One push rod drives eight pistons through this piece, over a stroke of 26 mm. With x and y from its middle, the pistons stand 9 apart along y, from -31.5 to 31.5, at x = 5 and -5 in turn, with M2.5 threads in their tops. The rod, 8 across with flats 5.95 apart and an M3 thread, gives 150 N, at most 220. Seals drag with 35 N in all. Near the bottom two rods with 6 mm heads, at (4.5, 37) and (-4.5, -37), take 95 N together. Pillars at (-8.3, -13.5), (8.3, -4.5) and their opposites have collars of 5.94 there, which must centre it. Washers of 6 with screw heads lie at (-8.3, -31.5), (8.3, -22.5) and their opposites. The space is 24.8 x 84.8. 150 a year.

The load enters in the middle and leaves mostly at the ends, so this is a short beam. Each end rod takes 47.5 N at 37 mm, and the seals add a little: 2.1 N m at the middle. There, 9 mm of the width keeps its full 5 mm of thickness, so the stress is 2,100 / (9 × 5² / 6) = 56 MPa. At 220 N it is about 100 MPa, and 7075-T6 is far from yielding.

The bar is milled to 17 x 80 x 5. Its long edges are notched: four notches of 6.0 fit the pillars' collars and centre the bar within 0.03 mm, and four of 6.5 let it pass the washers. Counterbores sink the piston screws flush over a web of 2.3.

A pocket 1 mm deep and 8 x 6 centres the push rod and keeps it from turning. Its M3 screw is countersunk from below.

The part in FreeCAD (millimetres):

```python
"""Piston bar."""

import FreeCAD as App
import Part
from FreeCAD import Vector

Z = Vector(0, 0, 1)


class Screws:
    """A pattern of screws: where their heads bear, and the way that their shanks point."""

    def __init__(self, norm, d, length, way, points):
        self.norm = norm
        self.d = d
        self.length = length
        self.way = way
        self.points = points


CAP = "ISO4762"
SUNK = "ISO10642"
CLEARANCE = {2.5: 2.9, 3: 3.4, 4: 4.5, 5: 5.5, 6: 6.6, 8: 9.0}
COUNTERBORE = {2.5: 5.0, 3: 6.5, 4: 8.0, 5: 9.5, 6: 11.0}
COUNTERSINK = {3: 6.8, 4: 9.1, 5: 11.3}
CHANNELS = [(k - 3.5) * 9 for k in range(8)]  # ANSI/SLAS 4 microplate wells, 9 apart
PISTON_X, GAP_X = 5, 8.3
PISTONS_AT = [(PISTON_X * (-1) ** k, y) for k, y in enumerate(CHANNELS)]  # in two rows; pillars and screws stand in the gaps
GAPS = [(-GAP_X * (-1) ** k, y) for k, y in enumerate(CHANNELS)]
PILLARS_AT = GAPS[2:6]
BAR, BAR_KEY, BAR_NOTCH, BAR_WEB = (17, 80, 5), (6, 1), 6.5, 2.3
BAR_PILOT = 6
BUSH = (8, 11, 20)

PISTON_SCREWS = Screws(CAP, 2.5, 8, -Z, [Vector(x, y, BAR_WEB) for x, y in PISTONS_AT])  # tightened with each piston in its guide, and the bar down on the pillars' collars
ROD_SCREW = Screws(SUNK, 3, 10, Z, [Vector(0, 0, 0)])


def rounded_box(width, length, height, radius, z=0):
    """A box centred on the Z axis, with its upright edges rounded."""
    box = Part.makeBox(width, length, height, Vector(-width / 2, -length / 2, z))
    upright = [e for e in box.Edges if e.BoundBox.ZLength > height / 2]
    return box.makeFillet(radius, upright)


def bore(shape, points, way, d, depth):
    return shape.cut([Part.makeCylinder(d / 2, depth, p, way) for p in points])


def countersink(shape, points, way, across):
    return shape.cut([Part.makeCone(across / 2, 0, across / 2, p, way) for p in points])


def clear(shape, screws, grip, sunk=0):
    """Clearance holes, countersunk for such heads, or counterbored by so much."""
    shape = bore(shape, screws.points, screws.way, CLEARANCE[screws.d], grip)
    if sunk:
        shape = bore(shape, screws.points, -screws.way, COUNTERBORE[screws.d], sunk)
    if screws.norm == SUNK:
        shape = countersink(shape, screws.points, screws.way, COUNTERSINK[screws.d])
    return shape


part = rounded_box(*BAR, 1.5)
notches = []
for at in GAPS:
    centre = Vector(*at, 0)
    notch = Part.makeCylinder((BAR_PILOT if at in PILLARS_AT else BAR_NOTCH) / 2, BAR[2], centre)
    if centre.x < 0:
        notch.rotate(centre, Z, 180)  # the cylinder's seam stays outside the bar
    notches.append(notch)
part = part.cut(notches)

# centres and clocks the push rod
part = part.cut(rounded_box(BUSH[0], BAR_KEY[0], BAR_KEY[1], 1.5, BAR[2] - BAR_KEY[1]))

part = clear(part, PISTON_SCREWS, BAR_WEB, BAR[2])
part = clear(part, ROD_SCREW, BAR[2])

result = part
Part.show(result)
```
